- A block in the front of a sheet-metal side box that ties the foot plate below to the box's strong inner plate. Two a machine, 80 a year.
- Datum: the inner plate's face and the top of the box's floor sheet.
- Inner plate: two M5 countersunk screws, 10 and 43 above the floor, one above the other, reaching 10 mm past the face.
- Foot plate: two M6 screws come up through the floor on the same line, 24 and 64 out from the plate, reaching 10 mm in.
- Room: the outer wall is 76 from the plate and the front wall 10 ahead of the screw line; 90 of height is free, but for a 10.5 mm screw head on the inner plate, centred 77 above the floor and 12 behind the screw line.
- Load: a 120 kg person treading 25 mm outside the foot plate's pads makes 30 N m, shared with a second block at the rear.

Four threaded holes on two faces, and no other shape needed: that is a piece of bar. I saw it from 16 mm 6061 flat, drill and tap it, then tumble and anodise it. A bent bracket would need nuts in a closed box.

The length is 75, 1 mm short of the outer wall. At 16 thick it keeps 2 mm from the front wall and leaves 5 mm of metal each side of an M6 thread.

The height of 53 comes from the upper end screw, which has 10 mm above it. Half of 30 N m is 15 N m; about the block's lower edge, the upper M5 screw holds it with 15,000 / 43 = 350 N, or 25 MPa. The M6 pair, 40 mm apart, sees about 375 N. The end threads stop some 8 mm short of the nearer upright hole, so the drillings don't meet.

CAD program (OpenSCAD, mm):

```openscad
// Toe sill. The inner plate's face is at y = -36, the top of the box's floor sheet at z = 0.

$fn = 96;

PITCH = [[5, 0.8], [6, 1]];
PLATE = 8;
PAD = 5;  // the foot plate clears the ground by this
DECK = PAD + PLATE;
BOX_HALF = 42;
SHEET = 2;
BOX_PLATE = 6;
BOX_INSIDE = BOX_PLATE - BOX_HALF;
BAR_LENGTH = 75;
SILL_THICK = 16;
SILL_HEIGHT = 53;
SILL_Z = DECK + SHEET;
SILL_END_Z = [25, 58];
FOOT_SCREW_V = [-12, 28];
eps = 0.01;

// A hole from z = 0 upward.
module drilled(d, depth) {
    translate([0, 0, -eps])
        cylinder(d = d, h = depth + eps);
}

// A blind thread for a screw that enters so far.
module tapped(m, engaged) {
    pitch = lookup(m, PITCH);
    drilled(m, engaged + 2 * pitch);
    drilled(m - pitch, engaged + 4 * pitch);
}

// y outward from the box's middle
difference() {
    translate([-SILL_THICK / 2, BOX_INSIDE, 0])
        cube([SILL_THICK, BAR_LENGTH, SILL_HEIGHT]);

    for (v = FOOT_SCREW_V)
        translate([0, v, 0])
            tapped(6, 10);

    for (z = SILL_END_Z)
        translate([0, BOX_INSIDE, z - SILL_Z])
            rotate([-90, 0, 0])
                tapped(5, 10);
}
```
